Design the horizontal deck from which both legs of a 375 g see-through walking robot hang; x is to the left and y to the rear from its centre. Two servos stand on it shaft down at x = ±27 mm, each with a case 12.2 mm wide and 22.8 mm long centred at y = 0.4 and M2 ear screws at y = -13.6 and 14.4, and four M3 pillars rise at (±27, ±29). Two cells, 18.4 mm across and 67.5 mm long, lie fore and aft above it at x = ±9.7, centred near y = 1, and must come out downward one at a time, tilting if need be, while two flat leads, together 8.4 x 1.2 mm, rise behind them; on one foot a servo passes about 0.1 N m of tilt into the deck, and 3,000 decks a year are wanted without special tools.

The deck is mostly openings, so the work lies in what remains between them. I cut it by laser from 3 mm clear acrylic: an 89 mm circle with its sides cut flat to 83 mm.

The servo windows are 23.2 x 12.5 mm. Both cells together measure 37.8 mm, but a hatch that wide would thin the strips beside the servos. So it is 36 mm wide there, which leaves 2.75 mm, and 40 mm wide at its ends, where a cell can tilt through. It is 72 mm long for a 67.5 mm cell.

A notch 11 mm wide and 3 mm deep at the rear keeps the leads out of the cells' way.

Round the hatch, the rim is narrowest at the rear corners, 3.8 mm, and their 4 mm radius helps there. The ear holes stand only 1.3 mm from the windows, so their screws must be tightened lightly.

CAD program (FreeCAD, mm):

```python
"""Lower deck."""

import FreeCAD as App
import Part
from FreeCAD import Vector

T = 3.0
M3_HOLE = 3.2
M2_HOLE = 2.2
SERVO_MID = 5.4
EAR_PITCH = 28.0
EARS = (SERVO_MID - EAR_PITCH / 2, SERVO_MID + EAR_PITCH / 2)
WINDOW_L, WINDOW_W = 23.2, 12.5
HIP_X, HIP_Y = 27.0, -5.0
DECK_D = 89.0
LOWER_FLATS = 83.0
STANDOFF_X = 27.0
STANDOFF_Y = 29.0
STANDOFFS = [(i * STANDOFF_X, j * STANDOFF_Y) for j in (-1, 1) for i in (1, -1)]
HATCH_W, HATCH_L, HATCH_R = 36.0, 72.0, 4.0  # the cells go in and out through it
HATCH_END_W, HATCH_END_L = 40.0, 19.0  # beyond the servos it is wider than both cells, so that they tilt through
NOTCH_W, NOTCH_DEPTH, NOTCH_R = 11.0, 3.0, 1.5  # the ankle leads rise here, behind the cells' ends
HOLDER_Y = 1.0


def opening(x, y, width, length, radius=0):
    """A cutter through the deck, centred on x, y, with rounded corners."""
    box = Part.makeBox(width, length, T + 2, Vector(x - width / 2, y - length / 2, -1))
    if radius:
        box = box.makeFillet(radius, [e for e in box.Edges if e.BoundBox.ZLength > 1])
    return box


def hole(x, y, diameter):
    """A cutter for a round hole through the deck."""
    return Part.makeCylinder(diameter / 2, T + 2, Vector(x, y, -1))


deck = Part.makeCylinder(DECK_D / 2, T)
deck = deck.common(opening(0, 0, LOWER_FLATS, DECK_D + 1))

# The hatch's middle runs between the centres of its wider, rounded ends
end_pitch = HATCH_L - HATCH_END_L
deck = deck.cut(opening(0, HOLDER_Y, HATCH_W, end_pitch))
for y in (HOLDER_Y - end_pitch / 2, HOLDER_Y + end_pitch / 2):
    deck = deck.cut(opening(0, y, HATCH_END_W, HATCH_END_L, HATCH_R))
deck = deck.cut(opening(0, HOLDER_Y + HATCH_L / 2, NOTCH_W, 2 * NOTCH_DEPTH, NOTCH_R))

for x in (-HIP_X, HIP_X):
    deck = deck.cut(opening(x, HIP_Y + SERVO_MID, WINDOW_W, WINDOW_L))

for x, y in STANDOFFS:
    deck = deck.cut(hole(x, y, M3_HOLE))
for x in (-HIP_X, HIP_X):
    for ear in EARS:
        deck = deck.cut(hole(x, HIP_Y + ear, M2_HOLE))

result = deck.removeSplitter()
Part.show(result)
```
